Design a support for the battery of an outdoor radio-controlled vehicle. Datum: the deck's top, midway between four M3 threads at x ±44, y ±18 mm.

The same four points carry hexagonal standoffs, 5 mm across flats and 35 mm tall, with a 98 × 44 mm circuit board on top. The pack lies under the board: 68 mm long in x, 37 wide, 19 high, 100 g. A 12 mm hook-and-loop strap holds it, and the owner pulls it out sideways, in y, over a door sill 8.6 mm above the deck. The pack mustn't snag on that sill. Allow for 10 N when the vehicle drops off a kerb. 200 a year.

The sill sets the height: the tray's top is 9 mm above the deck, so the pack slides out 0.4 mm clear of it. A bridge reaches that height with little metal, and leaves 8 mm beneath for the strap to pass round.

It is one strip of 0.91 mm steel, 44 mm wide, laser-cut, bent four times and painted. The platform is 74 mm long for the 68 mm pack. With 10 N in the middle it sees 10 × 74 / 4 / 6.1 = 30 MPa.

The feet turn outward and have 3.4 mm holes at the four threads. The standoffs clamp them down, so the tray needs no screws of its own. The pack's top is then 28 mm above the deck, and about 8 mm of air remains under the board.

The model, in build123d:

```python
"""Battery tray, drawn in the vehicle's coordinates, z up: the brief's datum is at (79, -47, 114)."""

import math
from build123d import *

T09 = 0.91
CLEAR = {1.6: 1.9, 2: 2.3, 2.5: 2.9, 3: 3.4}
DECK_Z = 114
STANDOFFS = [(x, y) for x in (35, 123) for y in (-65, -29)]
BAY = (79, -47)  # middle of board, tray and pack
TRAY_Z = 123
BOARD_W = 44


def outline(points, radius=0):
    """A face from corners (x, y) or (x, y, radius); ("arc", x, y) lies on an arc between its neighbours."""
    xy = [Vector(*p[1:]) if p[0] == "arc" else Vector(*p[:2]) for p in points]
    path = []
    for i, p in enumerate(points):
        r = 0 if p[0] == "arc" else p[2] if len(p) == 3 else radius
        if not r:
            path.append((xy[i], p[0] == "arc"))
            continue
        a, b = (xy[i - 1] - xy[i]).normalized(), (xy[(i + 1) % len(xy)] - xy[i]).normalized()
        half = math.acos(a.dot(b)) / 2
        back, cut = r / math.tan(half), r / math.sin(half) - r
        path += [(xy[i] + a * back, False), (xy[i] + (a + b).normalized() * cut, True), (xy[i] + b * back, False)]
    edges = []
    for i, (p, on_arc) in enumerate(path):
        q, next_on_arc = path[(i + 1) % len(path)]
        if on_arc:
            edges.append(Edge.make_three_point_arc(path[i - 1][0], p, q))
        elif not next_on_arc and (q - p).length > 1e-6:
            edges.append(Edge.make_line(p, q))
    face = Face(Wire(edges))
    return face if face.normal_at().Z > 0 else -face


def disc(centre, d):
    return Face(Wire.make_circle(d / 2, Plane((*centre, 0))))


def shifted(points, by, closed=True):
    """The corners moved to the left of their run: inward, on an anticlockwise outline."""
    xy, out = [Vector(*p[:2]) for p in points], []
    for i, p in enumerate(xy):
        runs = [(b - a).normalized() for a, b, real in ((xy[i - 1], p, closed or i), (p, xy[(i + 1) % len(xy)], closed or i < len(xy) - 1)) if real]
        a, b = (Vector(-run.Y, run.X) for run in (runs[0], runs[-1]))
        q = p + (a + b) * (by / (1 + a.dot(b)))
        out.append((q.X, q.Y))
    return out


def strip(points, t):
    """The section of a bent sheet. The points run along one face, with the metal on their left; the inner radius is t, or a corner's third value."""
    near, far = [p[:2] for p in points], shifted(points, t, closed=False)
    for i in range(1, len(points) - 1):
        a, b, c = (Vector(*p[:2]) for p in points[i - 1 : i + 2])
        r, left = points[i][2] if len(points[i]) == 3 else t, (b - a).cross(c - b).Z > 0
        near[i], far[i] = (*near[i], r + t * left), (*far[i], r + t * (not left))
    return outline(near + far[::-1])


def level(z):
    return Plane.XY.offset(z)


def side_plane(y):
    """Sketch in x and z; its normal is -y."""
    return Plane.XZ.offset(-y)


def boss(plane, faces, height):
    extrude([plane * f for f in (faces if isinstance(faces, list) else [faces])], height, dir=plane.z_dir)


def pocket(plane, faces, depth, both=False):
    extrude([plane * f for f in (faces if isinstance(faces, list) else [faces])], depth, dir=-plane.z_dir, both=both, mode=Mode.SUBTRACT)


def cut_out(plane, faces, reach=8):
    pocket(plane, faces, reach, both=True)


def holes(plane, points, d, reach=8):
    cut_out(plane, [disc(p, d) for p in points], reach)


a, b = STANDOFFS[0][0], STANDOFFS[-1][0]
with BuildPart() as tray:
    boss(side_plane(BAY[1] + BOARD_W / 2), strip([(a - 4.5, DECK_Z), (a + 7, DECK_Z), (a + 7, TRAY_Z - T09), (b - 7, TRAY_Z - T09), (b - 7, DECK_Z), (b + 4.5, DECK_Z)], T09), BOARD_W)
    holes(level(DECK_Z), STANDOFFS, CLEAR[3], 2)

result = tray.part
```
